A culture well needs a loose cover that keeps dust out, lets gas through and can be looked through. Datum is the well's rim plane, at its centre.

The rim measures 49.6 x 23 mm outside with 2 mm corners, and its wall is 1 mm thick. At x = ±12 on both long sides a round rib makes the rim 1.4 mm wide and stands 0.15 mm proud. Finger latches beside the well reach up to 6.35 mm below the rim, so stay above them. There is 3.7 mm of room over the rim.

Liquid must not creep out between cover and wall. Another unit may be stacked on top. Its flat floor is a frame around a 46.8 x 20.2 mm opening, at least 27 mm wide and 56 mm long, and the viewing area must not get scratched. The stack weighs well under 1 N. Conditions are 37 °C, humid air and irradiation beforehand. Make 300,000 a year, cheaply.

I mould it in clear polystyrene, 0.8 mm thick throughout, with 1 degree of draft on the skirt. It measures 52.7 x 26.1 mm, and the skirt hangs 5.6 mm below the rim, which leaves 0.75 mm above the latches.

Four pads under the ceiling, 0.2 mm high, rest on the rim where the ribs widen it. They keep a gas gap open even when the rim is wet.

A skirt that touched the wall would draw liquid out, so it stands about 0.65 mm off. Eight round ribs inside it do the centring, two on each side. Those on the long sides face the well's own ribs with 0.2 mm of play, and those at the ends have 0.35 mm.

On top, six lugs 0.5 mm high stand near the edges, where the frame of the next unit lands. They carry it clear of the window but do not locate it.

The model, in FreeCAD:

```python
"""Lid. The skirt's lower edge lies on z = 0, and the well's rim plane at z = 5.6."""

import math

import FreeCAD as App
import Part
from FreeCAD import Vector

DRAFT = 1
LUG_DRAFT = 5
ROOT_R = 0.25
RIM_W = 23
WALL = 1
RIB_PITCH = 24
LID_L, LID_W, LID_H, LID_R, LID_T, LID_EDGE_R = 52.7, 26.1, 6.6, 2.5, 0.8, 1
LUG_L, LUG_W, LUG_H, LUG_IN = 4, 1, 0.5, 1.1
LID_RIB_D, LID_RIB_IN, END_RIB_PITCH = 1, 0.7, 11
PAD_D, PAD_H = 1.2, 0.2  # gas gap over the rim
CEILING = LID_H - LID_T

UP = Vector(0, 0, 1)
DOWN = Vector(0, 0, -1)


def rounded_rectangle(length, width, radius, z):
    """A wire around the z axis at height z."""
    a, b = length / 2, width / 2
    x, y = a - radius, b - radius
    return Part.Wire([
        Part.makeLine(Vector(-x, -b, z), Vector(x, -b, z)),
        Part.makeCircle(radius, Vector(x, -y, z), UP, 270, 360),
        Part.makeLine(Vector(a, -y, z), Vector(a, y, z)),
        Part.makeCircle(radius, Vector(x, y, z), UP, 0, 90),
        Part.makeLine(Vector(x, b, z), Vector(-x, b, z)),
        Part.makeCircle(radius, Vector(-x, y, z), UP, 90, 180),
        Part.makeLine(Vector(-a, y, z), Vector(-a, -y, z)),
        Part.makeCircle(radius, Vector(-x, -y, z), UP, 180, 270),
    ])


def drafted_block(length, width, radius, height, draft, z=0):
    """A rounded block that stands on height z and narrows upward."""
    inset = height * math.tan(math.radians(draft))
    return Part.makeLoft([
        rounded_rectangle(length, width, radius, z),
        rounded_rectangle(length - 2 * inset, width - 2 * inset, radius - inset, z + height),
    ], True, True)


def drafted_pin(diameter, height, draft, x, y):
    """A round pin that hangs from the ceiling and narrows downward."""
    r = diameter / 2
    tip_r = r - height * math.tan(math.radians(draft))
    return Part.makeCone(r, tip_r, height, Vector(x, y, CEILING), DOWN)


def grid(dx, dy):
    """The four corners of a centred dx by dy rectangle."""
    return [(x, y) for x in (-dx / 2, dx / 2) for y in (-dy / 2, dy / 2)]


def edges_at(shape, z):
    """The edges that lie at height z."""
    return [e for e in shape.Edges
            if abs(e.BoundBox.ZMin - z) < 1e-3 and abs(e.BoundBox.ZMax - z) < 1e-3]


lid = drafted_block(LID_L, LID_W, LID_R, LID_H, DRAFT)
lid = lid.makeFillet(LID_EDGE_R, edges_at(lid, LID_H))
lid = lid.cut(drafted_block(LID_L - 2 * LID_T, LID_W - 2 * LID_T, LID_R - LID_T, CEILING, DRAFT))
lid = lid.makeFillet(ROOT_R, edges_at(lid, CEILING))

# Centring ribs in the skirt
rib_places = grid(RIB_PITCH, LID_W - 2 * LID_RIB_IN) + grid(LID_L - 2 * LID_RIB_IN, END_RIB_PITCH)
ribs = [drafted_pin(LID_RIB_D, CEILING, DRAFT, x, y) for x, y in rib_places]

# Pads that rest on the rim
pads = [drafted_pin(PAD_D, PAD_H, LUG_DRAFT, x, y) for x, y in grid(RIB_PITCH, RIM_W - WALL)]

# Lugs that keep what is stacked on the lid off its clear top
side_lug = drafted_block(LUG_L, LUG_W, ROOT_R, 2 * LUG_H, LUG_DRAFT, LID_H - LUG_H)
end_lug = drafted_block(LUG_W, LUG_L, ROOT_R, 2 * LUG_H, LUG_DRAFT, LID_H - LUG_H)
lugs = [side_lug.translated(Vector(x, y, 0)) for x, y in grid(RIB_PITCH, LID_W - 2 * LUG_IN)]
lugs += [end_lug.translated(Vector(x, 0, 0)) for x in (-LID_L / 2 + LUG_IN, LID_L / 2 - LUG_IN)]

result = lid.multiFuse(ribs + pads + lugs).removeSplitter()
Part.show(result)
```
